- Shields one section of a magnet track from debris and wiping, and holds back chips of a cracked magnet.
- Datum: the magnets' top faces, on the track's centre line.
- Below: 14 magnets, 35 across the track, in a ladder 41 wide whose top lies 1 below datum. Both stand on a steel plate 3 below datum, 167.6 long; the next section starts 0.4 further on.
- Above: a coil unit travels with its face 1.0 above datum. At least 0.5 of that must stay free.
- The magnets' field must pass through, and moving coils must not be braked by currents induced here.
- Isopropanol, room air.
- 800 needed a year, each bonded in place.

Of the 1.0 above the magnets, 0.3 goes to the band and 0.7 stays free for running.

Stainless 304 is non-magnetic, so the field passes. It also conducts far worse than aluminium, which keeps induced currents small in so thin a foil. It needs only passivating.

The foil is cut by laser and both long edges are folded down, with a 0.5 inside radius. The folds cover the ladder's sides, so neither long edge lies open to the coils. Inside width is 41.6, which leaves 0.3 for adhesive on each side of the ladder.

The folds end 2.7 below datum, 0.3 short of the steel plate, so the band beds on the magnets and not on its own edges. Its length matches the plate.

The part in build123d (millimetres):

```python
"""Track band. Bonded over the magnets of one section; its folds reach over the spacer's edges."""

from build123d import *

POLE = 12
POLES = 14
IRON_L = POLE * POLES
BUTT_GAP = 0.4
SPACER_W = 41
BAND_W = SPACER_W + 0.6
BAND_T = 0.3
BAND_H = 3
BAND_R = 0.5
HANGING = (Align.CENTER, Align.CENTER, Align.MAX)

with BuildPart() as band:
    with BuildSketch(Plane.YZ) as section:
        with Locations((0, BAND_T)):
            Rectangle(BAND_W + 2 * BAND_T, BAND_H, align=HANGING[1:])
        Rectangle(BAND_W, BAND_H, align=HANGING[1:], mode=Mode.SUBTRACT)
        fillet(section.vertices().group_by(Axis.Y)[-2], BAND_R)
        fillet(section.vertices().group_by(Axis.Y)[-1], BAND_R + BAND_T)
    extrude(amount=(IRON_L - BUTT_GAP) / 2, both=True)

result = band.part
```
